The operator's lever turns this shaft, which drives a 45-tooth gear (module 4, no profile shift) at 4.5:1 from 111.9 mm away. All depths run back from the machine's front face. Needle bearings of 28 mm bore sit at 20 to 40 and 72.5 to 92.5 mm, in frames whose outer faces have 30 mm holes. The front hole opens into a recess 36 mm wide and 9 mm deep, and the rear frame ends at 97.5 mm. The gear's teeth lie from 98 to 124 mm, and a guard with a 32 mm hole ends at 132.5 mm. The bought lever has a 3/4 in square hole and fills 134 to 157 mm. The shaft goes in from behind and must be held both ways. It takes 80 N m in either direction; we build 150 a year.

A ratio of 4.5 to 45 teeth means a 10-tooth pinion. Its root diameter is 34 mm, which leaves 3 mm round a 28 mm shaft, too little for a keyed bore. So the pinion is cut on the shaft, with a 0.5 profile shift against undercutting.

The needles run straight on the journals, so the steel is 16MnCr5: turned, hobbed, case-hardened and ground to 27.96 mm. Reliefs 0.4 mm deep at the shoulders let the wheel run out.

A 33 mm collar in front of the teeth stops the shaft at the rear frame. At the front an M6 thread takes a washer inside the recess, and a hole 10 mm off centre takes a 3 mm pin that keeps the washer from turning and loosening the screw. There is 0.2 mm of play at each end.

The rear end is milled to a 19 mm square, which sees about 60 MPa in torsion at 80 N m. An M10 thread in it holds the lever on.

The model, in FreeCAD:

```python
"""Crank shaft."""

import FreeCAD as App
import Part
from FreeCAD import Vector
from math import acos, cos, degrees, pi, radians, sin, tan


def polar(r, angle):
    return Vector(r * cos(radians(angle)), r * sin(radians(angle)), 0)


PLAY = 0.04
PRESS = 0.02
TAP_DEPTH = {4: (9, 11), 5: (13, 15), 6: (11, 13), 8: (14, 17), 10: (19, 23), 12: (25, 29)}  # thread, drill
FRONT_T = 40
GAP = 32.5
REAR_T = 25
REAR_Y = FRONT_T + GAP
BACK_Y = REAR_Y + REAR_T
MODULE, BACKLASH = 4, 0.15
PINION = (10, 0.5, 50.8)
FLOAT = 0.2  # end play
LARGE_GEAR_W = 26
SMALL_NEEDLE = (28, 42, 20)
SHIM = (28, 40, 0.5)
JOURNAL, COLLAR_D, COLLAR_W, UNDERCUT_W, UNDERCUT, SHAFT_END = SMALL_NEEDLE[0] - PLAY, 33, 1.5, 2, 0.4, 1
LARGE_GEAR_Y = BACK_Y + SHIM[2] + LARGE_GEAR_W / 2
CRANK_CBORE = (36, 9)
CRANK_PIN = (3, 12, 10, 8)
SQUARE, RATCHET_Y, RATCHET_W = 19, 134, 23  # 3/4 in square drive
GEAR_SHAFT = [(JOURNAL, FRONT_T - SMALL_NEEDLE[2] + 1, FRONT_T + FLOAT), (COLLAR_D, FRONT_T + FLOAT, REAR_Y - FLOAT),
              (JOURNAL, REAR_Y - FLOAT, LARGE_GEAR_Y + LARGE_GEAR_W / 2)]
CRANK_SHAFT = [(JOURNAL, CRANK_CBORE[1] - FLOAT, BACK_Y + FLOAT), (COLLAR_D, BACK_Y + FLOAT, GEAR_SHAFT[2][2] + 1),
               (JOURNAL, GEAR_SHAFT[2][2] + 1, RATCHET_Y + RATCHET_W - 0.5)]
CRANK_PINION = (CRANK_SHAFT[1][1] + COLLAR_W, CRANK_SHAFT[1][2])


def ring(outside, hole, length):
    return Part.makeCylinder(outside / 2, length).cut(Part.makeCylinder(hole / 2, length))


def drilled(d, depth):
    """What a 118 degree drill takes out below z = 0."""
    down = Vector(0, 0, -1)
    point = Part.makeCone(d / 2, 0, 0.3 * d, Vector(0, 0, -depth), down)
    return Part.makeCylinder(d / 2, depth, Vector(0, 0, 0), down).fuse(point)


def tap_drill(d):
    return {4: 3.3, 5: 4.2, 6: 5, 8: 6.8, 10: 8.5, 12: 10.2}[d]


def tapped(d):
    """A blind thread below z = 0."""
    thread, drill = TAP_DEPTH[d]
    return drilled(tap_drill(d), drill).fuse(Part.makeCylinder(d / 2, thread, Vector(0, 0, -thread))).removeSplitter()


def spline(points):
    curve = Part.BSplineCurve()
    curve.interpolate(points)
    return curve.toShape()


def spur(teeth, shift, tip_d, width):
    """A 20 degree involute gear, with a tooth on +x."""
    pitch_r, pressure = MODULE * teeth / 2, radians(20)
    base_r, root_r = pitch_r * cos(pressure), pitch_r - (1.25 - shift) * MODULE
    thickness = MODULE * (pi / 2 + 2 * shift * tan(pressure)) - BACKLASH

    def half_angle(r):
        roll = acos(min(1, base_r / r))
        return degrees(thickness / (2 * pitch_r) + tan(pressure) - pressure - tan(roll) + roll)

    radii = [base_r + (tip_d / 2 - base_r) * (i / 5) ** 1.6 for i in range(6)]
    foot, pitch = half_angle(base_r), 360 / teeth
    edges = []
    for i in range(teeth):
        turn = i * pitch
        flank = [polar(r, turn - half_angle(r)) for r in radii]
        other = [polar(r, turn + half_angle(r)) for r in reversed(radii)]
        root = polar(root_r, turn + foot)
        edges += [
            Part.makeLine(polar(root_r, turn - foot), flank[0]),
            spline(flank),
            Part.Arc(flank[-1], polar(tip_d / 2, turn), other[0]).toShape(),
            spline(other),
            Part.makeLine(other[-1], root),
            Part.Arc(root, polar(root_r, turn + pitch / 2), polar(root_r, turn + pitch - foot)).toShape(),
        ]
    return Part.Face(Part.Wire(edges)).extrude(Vector(0, 0, width))


def undercuts(steps):
    """Grinding reliefs at the shoulders of a shaft, as (diameter, from depth, to depth)."""
    return [(a[0] - 2 * UNDERCUT, a[2] - UNDERCUT_W, a[2]) if a[0] < b[0] else (b[0] - 2 * UNDERCUT, b[1], b[1] + UNDERCUT_W)
            for a, b in zip(steps, steps[1:]) if abs(a[0] - b[0]) > 1]


def shaft(steps):
    """A stepped shaft along z; z = 0 lies in the machine's front face, and depths run toward -z."""
    cylinders = [Part.makeCylinder(d / 2, rear - front, Vector(0, 0, -rear)) for d, front, rear in steps]
    part = cylinders[0].multiFuse(cylinders[1:]).removeSplitter()
    ends = (-steps[0][1], -steps[-1][2])
    rims = [e for e in part.Edges if min(abs(e.CenterOfMass.z - z) for z in ends) < 1e-4]
    part = part.makeChamfer(SHAFT_END, rims)
    for d, front, rear in undercuts(steps):
        part = part.cut(ring(d + 3 * UNDERCUT, d, rear - front).translated(Vector(0, 0, -rear)))
    return part


def pinion_shaft(steps, face):
    pinion = spur(*PINION, face[1] - face[0]).translated(Vector(0, 0, -face[1]))
    thread = tapped(10).rotated(Vector(0, 0, 0), Vector(1, 0, 0), 180).translated(Vector(0, 0, -steps[-1][2]))
    return shaft(steps).fuse(pinion).removeSplitter().cut(thread)


drive_z = -RATCHET_Y - RATCHET_W
square_drive = Part.makeCylinder(JOURNAL, RATCHET_W, Vector(0, 0, drive_z)).cut(
    Part.makeBox(SQUARE, SQUARE, RATCHET_W, Vector(-SQUARE / 2, -SQUARE / 2, drive_z))
)
front = -CRANK_SHAFT[0][1]

result = (
    pinion_shaft(CRANK_SHAFT, CRANK_PINION)
    .cut(square_drive)
    .cut(tapped(6).translated(Vector(0, 0, front)))
    .cut(drilled(CRANK_PIN[0] - PRESS, CRANK_PIN[3] + 1).translated(Vector(CRANK_PIN[2], 0, front)))
    .removeSplitter()
)
Part.show(result)
```
